- The turning output of a robot's wrist, on which customers mount their tools.
- Datum: the tool face, heights upward.
- Below: ISO 9409-1-125-6-M10. The 80 mm recess must stay clear to a depth of 8 mm.
- Bearing: crossed roller, 55 mm bore, inner ring from 28 to 43, with eight M5 threads on a 65 mm circle. Its rollers run on 85.
- A lip seal for a 100 mm shaft lies just under the bearing.
- The wrist's fixed housing, 150 mm outside, ends at 19.
- Gear: its output boss rests at 48.2. It is 40 mm across with a 20 mm bore, and has eight holes for M6 on 30.
- Loads: 133 kg hanging, 137 N m of torque.
- 12 a year.

One turned piece of C45 does four jobs, so tool, seal, bearing and gear all run on the same axis.

The plate is 160 mm across and 18 thick, with six M10 threads and a 10 mm dowel hole on the 125 circle. Above it a 100 mm land carries the seal. A 1 mm step of 79 mm then bears on the inner ring alone, inside the rollers.

A spigot of 54.98 mm goes through the bearing and ends in a 40 mm face with a short nose that centres the gear. Eight M6 screws hold the gear by friction. At 14 kN each and 0.15 they pass 8 x 14,000 x 0.15 x 0.015 = 252 N m, against 137.

The bearing's screws come from below. I sink their heads 13.5 mm beyond the recess's floor, so a tool's pilot can use the full 8 mm.

The part in CadQuery (millimetres):

```python
"""Tool flange. ISO 9409-1-125-6-M10 below; above, the land that the seal runs on, and a spigot through the bearing to the flexspline."""

import math
import cadquery as cq

WRIST_RING = dict(bore=55, od=120, wide=15, pitch=85, roller=6, count=8, inner_pcd=65, outer_pcd=105, screw=5, sink=5.4)
SHAFT_PLAY = 0.02
FLANGE_D = 160
FLANGE_T = 18
FLANGE_PCD = 125
FLANGE_PILOT = 80
FLANGE_RECESS = 8
FLANGE_SINK_D, FLANGE_SINK = 10, 13.5
WRIST_SEAL_D, WRIST_SEAL_W = 100, 8  # under the bearing, in the same bore
WRIST_RING_Z = FLANGE_T + 2 + WRIST_SEAL_W
WAVE_Z = 70
WAVE_CUP = 21.8
WAVE_BOSS = 40
WAVE_BORE = 20
WAVE_BOSS_PCD = 30
THREAD = {3: 0.5, 4: 0.7, 5: 0.8, 6: 1, 8: 1.25, 10: 1.5, 12: 1.75, 16: 2, 20: 2.5}
CORE = {3: 2.5, 4: 3.3, 5: 4.2, 6: 5, 8: 6.8, 10: 8.5, 12: 10.2, 16: 14, 20: 17.5}
CLEAR = {3: 3.4, 4: 4.5, 5: 5.5, 6: 6.6, 8: 9, 10: 11, 12: 13.5, 16: 17.5, 20: 22}
LEAD_IN = 0.5
PILOT_PLAY = 0.05


def polar(r, angle, centre=(0, 0)):
    return centre[0] + r * math.cos(math.radians(angle)), centre[1] + r * math.sin(math.radians(angle))


def circle(pcd, count, start=0, centre=(0, 0)):
    return [polar(pcd / 2, start + 360 * k / count, centre) for k in range(count)]


FLANGE_DOWEL = (FLANGE_PCD / 2, 0)
FLANGE_HOLES = circle(FLANGE_PCD, 6, 30)


def turned(*points, edge=LEAD_IN):
    """A round piece from half its section (r, z), listed anticlockwise, with its outer corners chamfered."""
    corners = []
    for before, at, after in zip(points[-1:] + points, points, points[1:] + points[:1]):
        p = cq.Vector(*at)
        a, b = (p - cq.Vector(*before)).normalized(), (cq.Vector(*after) - p).normalized()
        corners += [p - a * edge, p + b * edge] if edge and at[0] and a.cross(b).z > 0.99 else [p]
    return cq.Workplane("XZ").polyline([(p.x, p.y) for p in corners]).close().revolve(360, (0, 0, 0), (0, 1, 0))


spigot, land = (WRIST_RING["bore"] - SHAFT_PLAY) / 2, (WRIST_RING["pitch"] - WRIST_RING["roller"]) / 2
top, nose = WAVE_Z - WAVE_CUP, (WAVE_BORE - PILOT_PLAY) / 2
piece = turned((0, FLANGE_RECESS), (FLANGE_PILOT / 2, FLANGE_RECESS), (FLANGE_PILOT / 2, 0), (FLANGE_D / 2, 0), (FLANGE_D / 2, FLANGE_T),
               (WRIST_SEAL_D / 2, FLANGE_T), (WRIST_SEAL_D / 2, WRIST_RING_Z - 1), (land, WRIST_RING_Z - 1), (land, WRIST_RING_Z), (spigot, WRIST_RING_Z),
               (spigot, top - 3), (WAVE_BOSS / 2, top - 3), (WAVE_BOSS / 2, top), (nose, top), (nose, top + 3), (0, top + 3))
recess = cq.Plane(origin=(0, 0, FLANGE_RECESS), xDir=(1, 0, 0), normal=(0, 0, -1))

result = (
    piece
    .copyWorkplane(cq.Workplane("XY", origin=(0, 0, FLANGE_T)))
    .pushPoints(FLANGE_HOLES + [FLANGE_DOWEL])
    .hole(10, FLANGE_T)
    .copyWorkplane(cq.Workplane(recess))
    .pushPoints(circle(WRIST_RING["inner_pcd"], WRIST_RING["count"]))
    .cboreHole(CLEAR[WRIST_RING["screw"]], FLANGE_SINK_D, FLANGE_SINK, WRIST_RING_Z - FLANGE_RECESS)
    .copyWorkplane(cq.Workplane("XY", origin=(0, 0, top)))
    .pushPoints(circle(WAVE_BOSS_PCD, 8))
    .cboreHole(CORE[6], 6, 9, 9 + 3 * THREAD[6])
)
```
